Three in-line cable connectors need a fixed place inside a robot's elbow, where a fitter can reach them once the cover is off.

Datum: the upper of two M4 threads, 8.5 mm apart one above the other, in the rear face of an upright steel bracket 16 mm wide.

- The upper thread takes a screw; the lower takes a hexagon post for a cable tie, 7 mm across flats.
- The connectors snap into panels 1.5 mm thick. Cut-outs: 22.4 × 7.8, 25.4 × 7.8 and 7.4 × 7.8 mm. They stand upright, with 6 mm between neighbours for latches and fingers.
- Seen from behind, a motor's side lies 21 mm to the right of the thread line; a cover's wall lies 15.5 mm to the left.
- There are 65 mm free behind the bracket.
- Load: connectors and leads, under 1 N each. They are held by hand while being parted.
- Slight oil mist. 100 a year.

An upright bracket and upright connectors mean a level shelf, so the piece is a simple angle with one fold. S235 sheet, 1.52 mm thick, suits the connectors' catches. Laser cutting makes the three windows and both holes in one pass, and zinc plating protects the steel.

The foot is 18 mm wide and 20 mm long, with two 4.5 mm holes for the screw and the tie post. The leg runs 58 mm back from the fold. Its first 28 mm are as narrow as the foot and hold the smallest window.

Beyond that it widens to 31.5 mm for the two long windows. It then reaches 18.5 mm toward the motor, leaving 2.5, and 13 mm toward the cover, leaving 2.5 there too. The windows are 6.2 and 7.7 mm apart, and at least 2.8 mm of sheet remains at the edges. Free corners are rounded and the part is tumbled, since leads lie against it.

CAD program (FreeCAD, mm):

```python
"""Link shelf. Its foot lies on the bracket's rear face, z = 0; +Y is up, +Z points to the rear and +X to the motor.
The datum, the upper thread, is at (0, -6.5, 0)."""

import FreeCAD as App
import Part
from FreeCAD import Vector

CLEAR = {2: 2.4, 2.5: 2.9, 3: 3.4, 4: 4.5, 5: 5.5, 6: 6.6, 8: 9}  # clearance holes
LINK_T = 7.5
LINK_EAR = dict(t=0.8, gap=0.8)  # the two ears by which its socket snaps into a panel
LINK_WAYS = {"Arm": 18, "Encoder": 12, "Wrist": 14, "Bus": 6, "Waist": 4, "Cell": 3, "Brake": 2}
ANGLE_T = 1.52  # thickness of the sheet
SHELF_SCREWS = [(0, -29), (0, -37.5)]  # heights from a line 29 above the datum, as is the fold's below
SHELF = dict(fold=-22.5, foot=20, sides=(-13, 5), wide=18.5, neck=30, length=58)  # the three connectors snap into it
SHELF_LINKS = {"Encoder": (4, 51), "Wrist": (3, 37), "Brake": (-5, 21.5)}  # across the shelf, and along it from its fold


def disc(d, x=0, y=0):
    return Part.makeCylinder(d / 2, ANGLE_T, Vector(x, y, 0))


def polygon(points):
    """A flat sheet through corners (x, y), or (x, y, radius) where they are rounded."""
    corners = [Vector(p[0], p[1], 0) for p in points]
    sheet = Part.Face(Part.makePolygon(corners + corners[:1])).extrude(Vector(0, 0, ANGLE_T))
    for x, y, *radius in points:
        if radius:
            middle = Vector(x, y, ANGLE_T / 2)
            edges = [e for e in sheet.Edges if e.CenterOfMass.distanceToPoint(middle) < 0.001]
            sheet = sheet.makeFillet(radius[0], edges)
    return sheet


def make_angle(foot, leg, sides):
    """Sheet with one fold, which begins on the X axis; the flat leg is measured from the fold's end."""
    t, (left, right) = ANGLE_T, sides
    section = Part.Face(Part.makePolygon([
        Vector(left, 0, 0), Vector(left, 0, t), Vector(right, 0, t), Vector(right, 0, 0), Vector(left, 0, 0)]))
    fold = section.revolve(Vector(0, 0, 2 * t), Vector(1, 0, 0), 90)
    upright = App.Placement(Vector(0, 2 * t, 2 * t), App.Rotation(Vector(1, 0, 0), 90))
    return foot.multiFuse([fold, leg.transformed(upright.toMatrix())]).removeSplitter()


def link_w(name):
    return 1.5 * LINK_WAYS[name] + 1


def shelf_flats():
    """The foot, the leg and the width of the fold."""
    (left, right), ears = SHELF["sides"], 2 * (LINK_EAR["gap"] + LINK_EAR["t"] + 0.1)
    wide, neck, length = SHELF["wide"], SHELF["neck"], SHELF["length"]
    foot = polygon([(left, 0), (left, -SHELF["foot"], 2), (right, -SHELF["foot"], 2), (right, 0)])
    leg = polygon([(left, 0), (right, 0), (right, neck - 2, 3), (wide, neck, 2), (wide, length, 2), (left, length, 2)])
    for x, y in SHELF_SCREWS:
        foot = foot.cut(disc(CLEAR[4], x, y - SHELF["fold"]))
    for name, (x, y) in SHELF_LINKS.items():
        w, h = link_w(name) + ears, LINK_T + 0.3
        leg = leg.cut(Part.makeBox(w, h, ANGLE_T, Vector(x - w / 2, y - h / 2, 0)))
    return foot, leg, SHELF["sides"]


result = make_angle(*shelf_flats())
Part.show(result)
```
